Wires pass through a steel tube in a robot's wrist and twist up to a full turn each way. They must not chafe on it.
- Steel tube: bore Ø10.2, 108.5 mm long, ends machined.
- Bundle: loose, fine-stranded wires, 3.8 mm thick together.
- Wires are threaded with their plugs on, one after the other; the largest is 8.8 mm across its corners.
- Behind the tube, a rubber grip starts 2 mm from its end. In front there is free space.
- The protection must stay put when wires are pulled through for repair.
- Dry, indoors.
- 1,800 a year.

The wires rub wherever they touch, and worst at the tube's machined ends. A plain PA6 tube covers the whole bore and stands 0.5 mm out at each end, so no wire can lie on a steel edge. At the back that still leaves 1.5 mm to the rubber grip.

PA6 slides well against wire insulation and is extruded as tube, so each liner is only sawn to 109.5 mm, and its ends are rounded inside and deburred. There is nothing to mould. Stock tube of Ø10 usually has a wall of 1 mm or more, which would leave 8 mm at most and stop the largest plug. The thinner tube is therefore extruded to order, about 200 m a year.

A square, sawn edge would chafe the wires just where they rub worst. The inner edge at each end is therefore rounded to 0.3 mm with a form cutter and freed of burrs. That leaves 0.2 mm of the wall flat at the end.

Every tenth of wall is taken from the plugs' way. A 0.5 mm wall gives 9 mm inside, which passes the largest plug with 0.2 mm to spare. The outside is Ø10, so 0.1 mm all round is left for the adhesive that holds the liner when wires are pulled through.

The part in build123d (millimetres):

```python
"""Liner small. The steel tube runs from z = -63 at its front to z = 45.5 at its back, where the rubber grip follows."""

import math
from build123d import *

H7 = 0.01  # a seat, over its bearing's outside
EDGE = 0.3  # broken edge
GAP = 0.5  # here, how far the liner stands out of the steel tube at each end
SEAM_HEAD = {3: 5.5, 4: 8.4}
PCB = 1.6
BAND_THICK = 1.5
PILOT = 1.5
LINER_PLAY = 0.2
GEAR_LIP = 2
READ_HEAD = 0.9
READ_GAP = 0.4
SHIM = 1  # under each encoder ring, picked from 0.1 to 2 in steps of 0.05 to set the head's gap
READER_SPACER = (2, 7, 4)
BOARD_GAP = 3
TIE_THICK = 1
TIE_ROOM = 2.7
TIE_LAND = 2
NECK_WALL = 1.5
CLIP_THICK = 1


class Large:
    """J1 to J3. z runs along the joint's axis toward the cap, x along the branch; the two cross at the origin."""

    name = "large"
    r, branch_r, blend = 61, 60, 7
    face, branch, band = -63, 80, 10  # the next link's face, the branch's face, the seam band's width
    rim, slope = 35, 25  # the cap's seat: height on the axis, angle
    # cap rows: share of the radius, height over the seat, tilt, shift along x
    dome = ((1, 0, 25, 0), (0.988, 7, 24, 0), (0.96, 16, 21, -0.5), (0.89, 27, 18, -1.5), (0.78, 37, 15, -3), (0.63, 44.5, 13, -5), (0.47, 49, 12, -7), (0.33, 50.5, 11, -8))
    cap_r, cap_screw, cap_angles = 52, (3, 10), (0, 144, 216)
    cap_lip = 36  # over its seat, where the wall of each low screw well ends in a land 0.6 thick
    wall, cap_wall, window = 4, 2.5, 44
    spigot_r, spigot, spigot_bore, clocking_at = 50, 18, 43, 13.5
    spigot_under = 0.022  # the most that a spigot may be under its socket's size, h6
    seam_count, seam_screw, clocking = 24, (4, 14), (4, 12, 2.5, 2)  # the clocking screw's thread, length, dog and dog's length
    flange_web, collar, mouth_r = 9.5, 6.5, 57
    # hat-type strain wave gear, size 25
    gear_r, gear_front, gear_back, pitch_r = 55, -61, -27, 32
    spline_r, spline, brim, boss_r, cup, race = 43, 12, 3, 45.5, 0.7, 3
    gear_circle, gear_count, output_circle, output_count = 51, 12, 38.5, 16
    gear_screw, output_screw, module_screw, puller, puller_circle = (4, 25), (4, 30), (3, 12), 4, 21
    adapter, ledge, nose_r, cord = 8, 7, 23, 1.5
    bearing, tail_bearing, seal, front_seal = (25, 37, 7), (17, 26, 5), (30, 40, 4), (30, 37, 4)  # 6805, 6803
    bearing_at, retainer, seal_lead, motor_floor = -34, 0.8, 1.25, -23.5
    stator_r, stator_bore, stack_at, stack, winding = 40, 25, -17, 28, 5
    sleeve_r, plate, plate_screw, post_circle, post, post_high, post_stud = 46.5, 5, 10, 43.25, 3, 30, 12
    shaft_bore, shaft_end, shaft_flat, rotor_seat, shaft_collar = 20, 24, 11.3, 28, 32
    tube, tube_bore, tube_flat, liner_bore = 18, 14, 8.1, 12.6
    brake_r, brake, brake_circle, brake_screw = 36, 14, 31, (3, 20)
    ring_r, pole_pairs, head_r, reader_circle, reader_hole = 28, 64, 24.3, 32, 10  # nonius rings and their read heads
    mount_bore, mount_r, foot, roof, gate, grip_r = 37, 39, 4, 2, 16, 7
    board_hole, pin_r, centre_r, bridge_r, pad = 15.5, 19.5, 20, 28, (38, 11)
    lead_r, motor_lead, motor_wire, power_wire, bundle, sleeve = 34, 5, 2.2, 2.6, 5.4, 6.5
    branch_socket, centre_socket, motor_socket = (10.2, 22, 5.2), (10.2, 5.2, 17.5), (11.9, 19, 5.2)  # XT30 and MR30, mated
    power_pins = 1.8, 5, 3.5  # hole, and pitch in the harness and motor sockets
    rated, peak = 140, 204  # the gear's limits for mean torque and for starts and stops


class Small:
    """J4 to J6, laid out like the large joint."""

    name = "small"
    r, branch_r, blend = 41, 40, 6
    face, branch, band = -49, 56, 7.5
    rim, slope = 25, 26
    dome = ((1, 0, 26, 0), (0.99, 6, 24, 0), (0.964, 20, 18, 0), (0.905, 36, 12, -0.5), (0.76, 47.5, 7, -1), (0.55, 52.6, 5, -1.5), (0.42, 53.5, 4, -2))
    cap_r, cap_screw, cap_angles = 33.8, (2.5, 8), (0, 140, 220)
    cap_lip = 48.5
    wall, cap_wall, window = 3, 2.2, 28
    spigot_r, spigot, spigot_bore, clocking_at = 33, 14, 27.5, 10.5
    spigot_under = 0.02
    seam_count, seam_screw, clocking = 20, (3, 10), (3, 8, 2, 1.5)
    flange_web, collar, mouth_r = 6.5, 6, 37
    # hat-type strain wave gear, size 14
    gear_r, gear_front, gear_back, pitch_r = 35, -47.5, -24, 18
    spline_r, spline, brim, boss_r, cup, race = 25, 7.5, 2.5, 27, 0.5, 2
    gear_circle, gear_count, output_circle, output_count = 32, 8, 22, 8
    gear_screw, output_screw, module_screw, puller, puller_circle = (3, 20), (3, 20), (2, 10), 2, 12.5
    adapter, ledge, nose_r, cord = 6, 5, 15.5, 1
    bearing, tail_bearing, seal, front_seal = (17, 26, 5), (12, 21, 5), (22, 28, 4), (20, 26, 4)  # 6803, 6801
    bearing_at, retainer, seal_lead, motor_floor = -28.5, 0.55, 1, -21
    stator_r, stator_bore, stack_at, stack, winding = 24, 15.5, -14.5, 14, 5
    sleeve_r, plate, plate_screw, post_circle, post, post_high, post_stud = 29, 4, 8, 26.4, 2.5, 40, 10
    shaft_bore, shaft_end, shaft_flat, rotor_seat, shaft_collar = 13.5, 16, 7.6, 19, 22
    tube, tube_bore, tube_flat, liner_bore = 12.7, 10.2, 5.7, 9
    brake_r, brake, brake_circle, brake_screw = 22, 13, 19.3, (2, 16)
    ring_r, pole_pairs, head_r, reader_circle, reader_hole = 15, 32, 11.2, 18.5, 7.5
    mount_bore, mount_r, foot, roof, gate, grip_r = 22.25, 23.5, 2.5, 9.5, 14, 5
    board_hole, pin_r, centre_r, bridge_r, pad = 7, 11, 14, 17, (24, 6)
    lead_r, motor_lead, motor_wire, power_wire, bundle, sleeve = 20.5, 3.5, 1.3, 1.5, 3.8, 5
    branch_socket, centre_socket, motor_socket = (6, 17, 7), (6, 7, 16), (8.5, 17, 7)  # Nano-Fit, mated
    power_pins = 1.2, 2.5, 2.5
    rated, peak = 14, 36


for s in (Large, Small):  # the stack along the axis, from the output to the drive board
    s.skirt = s.face + GAP
    s.seat_r = s.branch_r - BAND_THICK
    s.socket = s.spigot + GAP
    s.screw_at = s.band - SEAM_HEAD[s.seam_screw[0]] / 2 - 0.2  # as deep as the band still covers the heads
    s.inner_r = s.r - s.wall
    s.collar_r = s.module_r = s.mouth_r - GAP
    s.throat_r = s.sleeve_r + 0.4
    s.spline_back = s.gear_front + s.spline
    s.race_front, s.race_back = s.spline_back + 2, s.gear_back - s.brim
    s.cup_r = s.pitch_r - s.cup
    s.web_front, s.tube_front = s.face - s.flange_web, s.face - s.spigot
    s.seal_floor = s.gear_front - s.front_seal[2]
    s.hub_floor, s.hub_r = s.seal_floor - 2, s.front_seal[0] / 2 + 2
    s.wave_front = s.gear_front + 2
    s.lip_at = s.gear_back - GEAR_LIP
    s.face_groove_r = s.boss_r + 1.5
    s.adapter_back = s.gear_back + s.adapter
    s.ledge_back = s.adapter_back + s.ledge
    s.module_seat = s.adapter_back - s.module_screw[0] - 0.4
    s.bearing_seat, s.bearing_back = (s.bearing[1] + H7) / 2, s.bearing_at + s.bearing[2]
    s.seal_back = s.bearing_at - 2.5
    s.nose = s.seal_back - s.seal[2]
    s.rotor_at = s.stack_at - 1
    s.stack_end = s.stack_at + s.stack
    s.rear_bearing_at = s.stack_end + 3
    s.spring_at = s.rear_bearing_at + s.bearing[2]
    s.sleeve_end = s.stack_end + s.winding + PILOT + 1
    s.plate_back = s.sleeve_end + s.plate
    s.foot_at = s.plate_back - PILOT
    s.post_at = s.foot_at + s.foot
    s.brake_bore = s.bearing[1] / 2 + 1
    s.brake_back = s.plate_back + s.brake
    s.reader_r, s.reader_at = s.brake_r - GAP, s.brake_back + READER_SPACER[1]
    s.reader_top = s.reader_at + PCB
    s.ring_face, s.output_face = s.reader_at - READ_HEAD - READ_GAP, s.reader_top + READ_HEAD + READ_GAP
    s.hub_end, s.tube_shoulder = s.brake_back + GAP - SHIM, s.output_face - SHIM
    s.shaft_tail = s.ring_face - GAP
    s.tail_at = s.reader_at + 8.5
    s.tube_tail = s.tail_at + s.tail_bearing[2] + SHIM  # the bearing follows the ring, and finds its journal with any shim
    s.grip_at = s.tube_tail + SHIM + 1
    s.mount_top = s.grip_at + 1.5
    s.board_at = s.post_at + s.post_high
    s.roof_top, s.board_top = s.board_at - BOARD_GAP, s.board_at + PCB
    s.roof_at = s.roof_top - s.roof
    s.neck_r, s.tie_at = s.grip_r + NECK_WALL, max(s.mount_top, s.board_top) + TIE_LAND
    s.neck_top = s.tie_at + TIE_ROOM + TIE_LAND
    s.bush_top = s.neck_top + 1
    s.clip_out = s.sleeve_r - s.post_circle + TIE_THICK + EDGE  # from the clip's screw to its leg
    s.clip_eye = s.clip_out + CLIP_THICK + s.sleeve / 2
    s.beside = s.sleeve_r + 2  # where the leads rise past the drive board


def broken(points):
    """An outline of (r, z) from corners (r, z) and chamfered corners (r, z, chamfer)."""
    outline = []
    for before, (r, z, *size), after in zip([points[-1], *points], points, [*points[1:], points[0]]):
        for other in (before, after) if size else ():
            share = size[0] / math.dist((r, z), other[:2])
            outline.append((r + (other[0] - r) * share, z + (other[1] - z) * share))
        outline += [] if size else [(r, z)]
    return outline


def section(points, plane=Plane.XZ):
    """The sketch of a turned piece."""
    return Face(Wire.make_polygon([plane.from_local_coords(p) for p in broken(points)]))


def ring(inner, outer, low, high, edge=EDGE):
    return section([(r, z, edge) if edge and r else (r, z) for r, z in ((inner, low), (outer, low), (outer, high), (inner, high))])


s = Small

with BuildPart() as part:
    revolve(ring(s.liner_bore / 2, (s.tube_bore - LINER_PLAY) / 2, s.tube_front - GAP, s.tube_tail + GAP, 0), Axis.Z)
    fillet(part.edges().filter_by(GeomType.CIRCLE).sort_by(SortBy.RADIUS)[:2], EDGE)  # both inner edges, where the wires rub worst

result = part.part
```
